A spring raises a truck's folding control arm, and a small damper catches it over the last part of its swing. The arm needs something for the damper to meet.

1. Datum: the fold's pivot. With the arm upright, its flat front face is 20 mm ahead.
2. The damper's plunger, then fully pushed in, ends 27 ahead and 33 above the pivot. Its axis dips 30° toward the front.
3. The stroke is 10 mm. Over all of it the contact face must stay within 8° of square to the plunger.
4. The plunger's flat tip is 3 mm across.
5. The damper absorbs up to 9 J a stroke.
6. One per truck, 100 trucks a year.

The arm swings while the plunger moves straight, so no flat face stays square throughout. The contact lies about 43 mm from the pivot, and 10 mm of stroke turns the arm by 10 / 43 rad, or 13°. I split that error: the face leans 7° one way with the arm upright, is square at mid-stroke and leans about as far the other way at first touch.

The rest is a small wedge on the arm's front, reaching 11 mm out and 23 mm tall at its root. The mean force is 9 J / 10 mm = 900 N, which bends a 10 × 23 mm root very little.

Laser-cutting 10 mm S235 gives the angle directly in the outline, with no milling. The thickness is well over the tip's 3 mm, so sideways position is not critical. It is welded on, and its face is masked from the powder coat.

CAD program (build123d, mm):

```python
"""Striker. On the arm's front, about the pivot, with X ahead, Y up and Z across the truck: its face is square to the damper at half stroke."""

import math
from build123d import *

TILLER_TUBE = (40, 70, 3)
DAMPER_TIP = (27, 33)
DAMPER_DIP = 30
STRIKER_LEAN = 7
DAMPER_POST_T = 20
FOLD_CAM_T = 10


def at(x=0.0, y=0.0, z=0.0, turn=0.0):
    return Location((x, y, z), (0, 0, turn))


def polar(r, angle, x=0.0, y=0.0):
    return (x + r * math.cos(math.radians(angle)), y + r * math.sin(math.radians(angle)))


DAMPER_LINE = at(*DAMPER_TIP, DAMPER_POST_T / 2, -DAMPER_DIP)  # from the pushed-in plunger's tip, X along the damper; its Z, half the thickness of the damper's mount, is not used here


def outline(*points, mode=Mode.ADD):
    Polygon(*points, align=None, mode=mode)


def by_damper(along, above):
    return tuple((DAMPER_LINE * at(along, above)).position)[:2]


face, slope, touch = TILLER_TUBE[0] / 2, 90 - DAMPER_DIP - STRIKER_LEAN, by_damper(0, 1.5)
tip = polar(6, slope, *touch)
with BuildPart() as part:
    with BuildSketch():
        outline((face, touch[1] - (touch[0] - face) * math.tan(math.radians(slope))), tip, (tip[0] - 2, tip[1] + 3), (face, tip[1] + 8))
    extrude(amount=FOLD_CAM_T)

result = part.part
```
